A machine's sloping control panel has sixteen keys and a display showing through a white steel sheet. We want a darker field round them that groups the keys for the operator.

Take x from the panel's middle and u up the slope from its lower fold; the upper fold is at u 69. Key caps are 11 mm square in two rows of eight, x −93 to 5 at 14 mm pitch, u 27.5 and 41.5. They stand 1.8 mm above the steel. The display's glass is 60 x 14, centred at x −141, u 37, and stands 0.8 mm above the steel. The steel's windows are 1 mm larger than keys and glass, with 1 mm corners. A push button's bezel begins at x 27.5.

Fingers with silicone on them will touch it daily, and it gets wiped clean. Yearly need: 300.

The heights decide the thickness. A 1 mm sheet leaves the keys 0.8 mm proud, easy to feel and press, and the display's glass 0.2 mm below the surface, where a wiping cloth doesn't catch it.

Coloured ABS sheet carries its colour right through, so wear and cut edges don't show white. Laser cutting makes outline and windows in one pass without a die, and a change of key layout costs only a new file.

The windows match the steel's, 12 mm square and 61 x 15 with 1 mm corners, so each key has 0.5 mm of play all round. The outline is 196 x 41 with 2 mm corners. It leaves 4 mm beyond the last key window, 7.5 mm above and below the key windows, and 12.5 mm to the push button's bezel. The sheet is glued to the steel, so it has no screw holes.

The model, in build123d:

```python
"""Keypad overlay."""

from build123d import *

PANEL_U = 34.5
OVERLAY_X, OVERLAY_W, OVERLAY_H, OVERLAY_T = -83, 196, 41, 1
LCD_X, LCD_U, LCD_W, LCD_H = -141, 37, 60, 14  # 16 x 2 characters
KEY, KEY_PITCH, KEY_X, KEY_PLAY = 11, 14, -93, 1


def pad(sketch, span, plane=Plane.XY, mode=Mode.ADD):
    """Extrudes a sketch between two heights over a plane."""
    plane = plane if isinstance(plane, Plane) else Plane(plane)
    extrude(plane.offset(min(span)) * sketch, amount=abs(span[1] - span[0]), dir=plane.z_dir, mode=mode)


def cut(sketch, span, plane=Plane.XY):
    pad(sketch, span, plane, Mode.SUBTRACT)


def oblong(width, height, *places, r=0):
    with BuildSketch(mode=Mode.PRIVATE) as sketch, Locations(*places or [(0, 0)]):
        RectangleRounded(width, height, r) if r else Rectangle(width, height)
    return sketch.sketch


KEYS = {(column, row): (KEY_X + column * KEY_PITCH, PANEL_U + (row - 0.5) * KEY_PITCH) for row in (0, 1) for column in range(8)}


def key_windows():
    return oblong(KEY + KEY_PLAY, KEY + KEY_PLAY, *KEYS.values(), r=1) + oblong(LCD_W + KEY_PLAY, LCD_H + KEY_PLAY, (LCD_X, LCD_U), r=1)


with BuildPart() as piece:
    pad(oblong(OVERLAY_W, OVERLAY_H, (OVERLAY_X, PANEL_U), r=2), (0, OVERLAY_T))
    cut(key_windows(), (0, OVERLAY_T))

result = piece.part
```
